Where a 13.94 mm piston rod leaves its air cylinder, it needs a guide that also keeps the rod's lip seal in its gland. Measured from the cylinder's floor into the wall, the seat is 22 mm in diameter and 4 mm deep, its last 2 mm widened to a 22.9 mm groove, and the seal's 20 mm gland follows; the guide goes in from the cylinder side before the rod. The rod slides 40 mm at up to 195 mm/s with light side load, the seal's lips need the chamber's pressure of up to 8 bar to work, and temperatures run from 5 to 60 °C. A fitter must be able to take it out again to change the seal. Yearly quantity: 1600.

The seat has a groove at its inner end, so the bush can hold itself without a screw or a retaining ring. It is turned from acetal, which slides well on steel and is springy enough to snap in.

A barb 22.7 mm across, with a ramp in front, enters the groove. To pass the 22 mm seat the bush must lose 2.2 mm of circumference, and a 3 mm slit allows that. Once the 13.94 mm rod is through the 14 mm bore, the bush can't close any more, so the barb is locked. With the rod drawn out, it can be squeezed and removed.

The slit does two more jobs: it takes up the acetal's growth when warm, and it lets chamber air through to the seal's lips. The body is 21.96 mm in diameter and fills the seat's 4 mm depth, so it ends level with the cylinder's floor.

CAD program (OpenSCAD, mm):

```openscad
// Rod bush. A slit clip bearing: its barb springs into the wall's groove, and the rod locks it there. The slit lets air to the rod seal.
//
// Origin: the middle of the end toward the seal. Z runs toward the cylinder, whose floor lies at Z = 4.

$fn = 96;

RUN_PLAY = 0.04;
LEAD_IN = 0.3;
EDGE_BREAK = 0.2;
BUSH_D = 22;
BUSH_L = 4;
BARB = 0.35;
BARB_L = 1.9;
BARB_RAMP = 1.5;
BUSH_SLIT = 3;
ROD_D = 14;
eps = 0.01;

body = (BUSH_D - RUN_PLAY) / 2;
barb = BUSH_D / 2 + BARB;

module half_section() {
    polygon([
        [ROD_D / 2, 0],
        [BUSH_D / 2 - EDGE_BREAK, 0],
        [barb, BARB_RAMP],
        [barb, BARB_L],
        [body, BARB_L],
        [body, BUSH_L - LEAD_IN],
        [body - LEAD_IN, BUSH_L],
        [ROD_D / 2 + LEAD_IN, BUSH_L],
        [ROD_D / 2, BUSH_L - LEAD_IN]
    ]);
}

module bush() {
    difference() {
        rotate_extrude() half_section();
        translate([0, -BUSH_SLIT / 2, -eps])
            cube([BUSH_D, BUSH_SLIT, BUSH_L + 2 * eps]);
    }
}

bush();
```
